Design the floor and sides of a reflow oven's hot chamber, which sees 280 °C and flux fumes. Datums are the centre plane, the floor's underside and the rear face of the mouth plate.

- The steel mouth plate, 345.6 mm wide, reaches from 10 below to 135 above the datum. It stands against the front edges and passes on up to 200 N of forward pull from the drawer.
- A flanged rear plate, 324 wide, closes the far end, 247 back.
- The drawer's stop lugs sweep out to 160 either side.
- Four ceramic posts carry the floor on M4 screws, 120 either side, 35 and 205 back.
- Four heaters cross the chamber 97 up, at 36, 92, 148 and 204 back. Their 19 mm end caps pass through the sides, and they must lift straight out with the lid.
- The lid's skirts hang inside the walls, 323.6 over their faces, from 11.5 to 236.5 back and down to 61 up.
- Roof gaskets lie 135 up.

Quantity: 2,000 a year.

Heaters that leave with the lid decide this shape: the side walls can't close over their ends. I fold a U from 0.8 mm stainless 304, which stands the heat and flux. Laser cutting and a press brake need no tool of their own at 2,000 a year.

Each side has a notch, open at the top, 204 mm long and 59 deep. It leaves 8.5 mm beyond the outermost end caps. The lid's skirts cover it from inside, lapping its front edge by 6.5 mm and its rear edge by 14.5.

The U is 324 mm wide inside. That takes the rear plate, leaves 2 mm beside each stop lug and gives the skirts 0.2 mm a side. Its walls end 135 mm up, level with the gaskets' seats.

At the front, 10 mm flanges turn outwards from both sides and down from the floor. They give the mouth plate flat laps for spot welds without narrowing the chamber. Four 4.5 mm holes in the floor take the post screws.

CAD program (build123d, mm):

```python
"""Liner. The floor's underside lies at z = 49, the mouth plate's rear face at y = 30 and the centre plane at x = 0."""

from build123d import *

BACK, FRONT = (0, 1, 0), (0, -1, 0)
UP, DOWN = (0, 0, 1), (0, 0, -1)
SIDES = (1, -1)
CLEAR_M4 = 4.5
CASE_T = 1
NOTCH = 20  # depth of the recess in the oven's front that takes the drawer front
LINER_T, MOUTH_T, LAP = 0.8, 2, 10
LINER_X, LINER_BACK = 162.8, 277  # outer faces
LINER_FLOOR, LINER_TOP = 49, 189  # the floor's outer face and the roof's inner face
ROOF_BED = 5
RIM_Z = LINER_TOP - ROOF_BED
GASKET_T = 8
GASKET_SQUEEZE = 1
FRAME_BACK = NOTCH + CASE_T
MOUTH_Y = FRAME_BACK + GASKET_T - GASKET_SQUEEZE
LINER_FRONT = MOUTH_Y + MOUTH_T
FIBRE = 20
AXIS_Y = 150  # middle of the four heaters
ROOF_Z = LINER_TOP + LINER_T
DECK_Z = ROOF_Z + FIBRE
STAY_X, STAY_Y = 120, 85  # the bolts through floor and lid
NOTCH_L = 204
NOTCH_Z = 125


def seat(at, way):
    """The place of a fastener: where it bears, and the way its head points."""
    return Plane(at, z_dir=way).location


def corners(wide, high):
    return [(a * wide / 2, b * high / 2) for a in SIDES for b in SIDES]


STAYS = [(x, AXIS_Y + y) for x, y in corners(2 * STAY_X, 2 * STAY_Y)]
FLOOR_SEATS = [seat((x, y, LINER_FLOOR + LINER_T), UP) for x, y in STAYS]


def front_plane(y):
    """Sketches read as (x, z); a positive extrusion goes to the front."""
    return Plane.XZ.offset(-y)


def span(u0, u1, v0, v1, mode=Mode.ADD):
    """A rectangle by its edges, in the sketch being built."""
    with Locations(((u0 + u1) / 2, (v0 + v1) / 2)):
        Rectangle(abs(u1 - u0), abs(v1 - v0), mode=mode)


def pierce(seats, d, depth=3):
    with Locations(*seats):
        Hole(d / 2, depth)


def bent(plane, t, *path):
    """Section of a bent strip. The corners (u, v) follow one face, with the metal on their left; a third number is an inside radius other than t."""
    face = [Vector(c[:2]) for c in path]
    lefts = [Vector(UP).cross(b - a).normalized() for a, b in zip(face, face[1:])]
    other = [p + (m + n) * (t / (1 + m.dot(n))) for p, m, n in zip(face, [lefts[0], *lefts], [*lefts, lefts[-1]])]
    with BuildSketch(plane) as section:
        Polygon(*face, *other[::-1], align=None)
        for k in range(1, len(path) - 1):
            r = path[k][2] if len(path[k]) > 2 else t
            outer, inner = (face[k], other[k]) if lefts[k - 1].cross(lefts[k]).Z > 0 else (other[k], face[k])
            fillet(section.vertices().sort_by_distance(inner)[0], r)
            fillet(section.vertices().sort_by_distance(outer)[0], r + t)
    return section.sketch


def fold(start, end, web, leg, high, t, relief=(2.5, 2.5)):
    """A square flange, inside radius t, on the part being built. start and end lie on the sharp outer corner; web and leg point away from it; the reliefs at the two ends are so many t wide."""
    start, run = Vector(start), Vector(end) - Vector(start)
    along = run.normalized()
    plane = Plane(start, web, Vector(web).cross(Vector(leg)))
    for at, deep, length in ((start, 2 * t, run.length), (start, 2.5 * t, -relief[0] * t), (start + run, 2.5 * t, relief[1] * t)):
        with BuildSketch(Plane(at, plane.x_dir, plane.z_dir)) as room:
            span(0, deep, 0, t)
        extrude(room.sketch, length, dir=along, mode=Mode.SUBTRACT)
    extrude(bent(plane, t, (0, high), (0, 0), (3 * t, 0)), run.length, dir=along)


def heater_notch(play=0, mode=Mode.SUBTRACT):
    """The opening in the chamber's sides, as (y, z) in the sketch being built."""
    with Locations((AXIS_Y, DECK_Z)):
        RectangleRounded(NOTCH_L - 2 * play, 2 * (DECK_Z - NOTCH_Z - play), 6 - play, mode=mode)


t, inner = LINER_T, LINER_X - LINER_T
with BuildPart() as liner:
    section = bent(front_plane(LINER_BACK), t, (-LINER_X, RIM_Z), (-LINER_X, LINER_FLOOR), (LINER_X, LINER_FLOOR), (LINER_X, RIM_Z))
    extrude(section, LINER_BACK - LINER_FRONT, dir=FRONT)
    for s in SIDES:  # laps for the mouth plate
        fold((s * inner, LINER_FRONT, LINER_FLOOR + LAP), (s * inner, LINER_FRONT, RIM_Z - LAP), BACK, (s, 0, 0), LAP, t, (1.5, 1.5))
    fold((LAP - LINER_X, LINER_FRONT, LINER_FLOOR + t), (LINER_X - LAP, LINER_FRONT, LINER_FLOOR + t), BACK, DOWN, LAP, t, (1.5, 1.5))
    with BuildSketch(Plane.YZ):
        heater_notch(mode=Mode.ADD)
    extrude(amount=LINER_X, both=True, mode=Mode.SUBTRACT)
    pierce(FLOOR_SEATS, CLEAR_M4)

result = liner.part
```
